Between the lower and upper covers of a pallet robot, a 138.5 mm high band is open all round. This part closes half of it: one long side, both corners, and each end up to the middle, where the next half meets it. Heights count from the lower cover's flat top, which reaches inward to 615 mm from the robot's centre at the ends and 665 mm at the long sides, with 90 mm corners. At each end a rail offers a flat face 643.5 mm from the centre, with M4 nuts 115.5 mm up, 150 and 440 mm from the middle. A stiffener will be joined inside the long side. The cover has to come off sideways for service and bears only knocks. 200 a year.

Knocks and looks are all this cover has to deal with, so it is 1.5 mm DC01 sheet, laser-cut and rolled at two corners. Rolling needs no special tool, which suits 200 a year.

The ends lie flat on the rails, so their outer faces are 645 mm from the centre. The long side stands 705 mm out, 40 mm beyond the lower cover's inner edge, and the corners have a 120 mm outer radius. The sheet therefore stands over the ledge everywhere and hides its inner edge.

It is 136.5 mm high, which leaves 1 mm above and below, so it slides in without scraping paint. Each end stops 0.5 mm short of the middle for the same reason. Four 4.5 mm holes, two at each end, take the M4 screws. The long side has none, so it stays plain.

The part in CadQuery (millimetres):

```python
"""Waist. z = 0 is its lower edge, 1 mm above the lower cover's top; FRAME_TOP, BODY_Z, WAIST_Z and WAIST_SCREW_Z count from the floor."""

import cadquery as cq

COVER_T = 1.5
SEAM = 0.5  # each cover ends this far short of its joint
WAIST_X, WAIST_Y, WAIST_R = 645, 705, 120
BODY_Z = 500
FRAME_TOP = 360
WAIST_Z = FRAME_TOP + COVER_T + 2 * SEAM
WAIST_SCREW_Y = (-440, -150, 150, 440)
WAIST_SCREW_Z = BODY_Z - 23
CLEAR = {3: 3.4, 4: 4.5, 5: 5.5, 6: 6.6, 8: 9, 12: 13.5}  # ISO 273 clearance holes


def u_block(x, y, r, end, height):
    """Block with both near corners rounded, that stops at y = -end."""
    return (
        cq.Workplane("XY")
        .box(2 * x, y - end, height, centered=(True, False, False))
        .translate((0, -y, 0))
        .edges("|Z and <Y")
        .fillet(r)
    )


def u_wall(x, y, r, t, end, height):
    """Wall that wraps the near face and both its corners, and stops at y = -end."""
    return u_block(x, y, r, end, height).cut(u_block(x - t, y - t, r - t, end, height))


def make_waist():
    wall = u_wall(WAIST_X, WAIST_Y, WAIST_R, COVER_T, SEAM, BODY_Z - 2 * SEAM - WAIST_Z)
    screw_holes = (
        cq.Workplane("YZ")
        .pushPoints([(y, WAIST_SCREW_Z - WAIST_Z) for y in WAIST_SCREW_Y if y < 0])
        .circle(CLEAR[4] / 2)
        .extrude(WAIST_X, both=True)
    )
    return wall.cut(screw_holes)


result = make_waist()
```
